An optical encoder's glass disc (31 mm, bore 10, 1 mm thick) and a ring magnet (12 mm, bore 6, 2 mm thick) have to ride on the end of a motor shaft at up to 6,000 rpm. Taking the top of the shim on the shaft's shoulder as zero, the shaft stands up 3.7 mm at 6.98 mm diameter and is tapped M3; the disc's underside belongs at 4.7 mm and the magnet's at 6.0 mm, clear of the glass. The disc is centred optically before its glue sets, so it needs room to move; round the axis there is a 14 mm hole up to 2.4 mm and a board edge 8 mm away up to 3.4 mm. We need 60,000 a year.

Aluminium 6061 is light, turns cleanly and does not short the magnet's field. The hub is turned from bar, so that bore and disc seat run true.

The 7 mm bore is 4.2 mm deep over a 3.7 mm spigot. The hub therefore bears on the shim and not on the shaft's end, and the shim alone sets the disc's height. An 11 mm body passes the 14 mm hole with 1.5 mm all round, and above the board it widens to a 14.6 mm rim. That gives the glass a glue seat 2.3 mm wide.

The step inside the disc is 9.6 mm, which leaves 0.2 mm a side for centring; it locates nothing. It ends at 6.0 mm and so lifts the magnet 0.3 mm off the glass. The 5.88 mm nose centres the magnet and ends 0.1 mm above it, so the M3 screw clamps metal and not the brittle ring.

CAD program (CadQuery, mm):

```python
"""Disc hub."""

import cadquery as cq

COVER_Z = 74.5
LEAD_IN = 0.4
HUB_SEAT_D = 7
SHIM_Z = 76.7
TRAY_DEEP = 1.4
TRAY_Z = COVER_Z - TRAY_DEEP
FOOT_H = 4
HOUSING_T = 2.2
FLOOR_Z = TRAY_Z + FOOT_H + HOUSING_T
DETECTOR_T = 1
READ_GAP = 0.4
CHIP = (7, 5, 0.9)
DISC_Z = FLOOR_Z + DETECTOR_T + CHIP[2] + READ_GAP
SHIM_T = 0.2
HUB_Z = SHIM_Z + SHIM_T
HUB_D = 11
HUB_RIM_D = 14.6
HUB_RIM_T = 1.2
HUB_BORE_DEEP = 4.2
HUB_END_Z = 85
HUB_HOLE = 3.2
DISC_BORE = 10
DISC_PLAY = 0.4  # room to centre the tracks; the bore locates nothing
COUNTER_BORE = 6
COUNTER_PLAY = 0.12
COUNTER_Z = 82.9

SHAFT_CHAMFER = 0.3
HUB_SPIGOT_D, HUB_NOSE_D = DISC_BORE - DISC_PLAY, COUNTER_BORE - COUNTER_PLAY
HUB_L, HUB_FACE, HUB_STEP = HUB_END_Z - HUB_Z, DISC_Z - HUB_Z, COUNTER_Z - HUB_Z

rim = HUB_FACE - HUB_RIM_T
hub = (
    cq.Workplane("XY")
    .circle(HUB_D / 2)
    .extrude(rim)
    .faces(">Z")
    .workplane()
    .circle(HUB_RIM_D / 2)
    .extrude(HUB_RIM_T)
    .faces(">Z")
    .workplane()
    .circle(HUB_SPIGOT_D / 2)
    .extrude(HUB_STEP - HUB_FACE)
    .faces(">Z")
    .edges()
    .chamfer(SHAFT_CHAMFER)
    .faces(">Z")
    .workplane()
    .circle(HUB_NOSE_D / 2)
    .extrude(HUB_L - HUB_STEP)
    .faces(">Z")
    .edges()
    .chamfer(SHAFT_CHAMFER)
)

# A bore with a lead-in at its mouth.
hub = (
    hub.faces("<Z")
    .workplane()
    .cboreHole(HUB_HOLE, HUB_SEAT_D, HUB_BORE_DEEP)
    .faces("<Z")
    .edges(cq.selectors.RadiusNthSelector(0))
    .chamfer(LEAD_IN)
)

result = hub
```
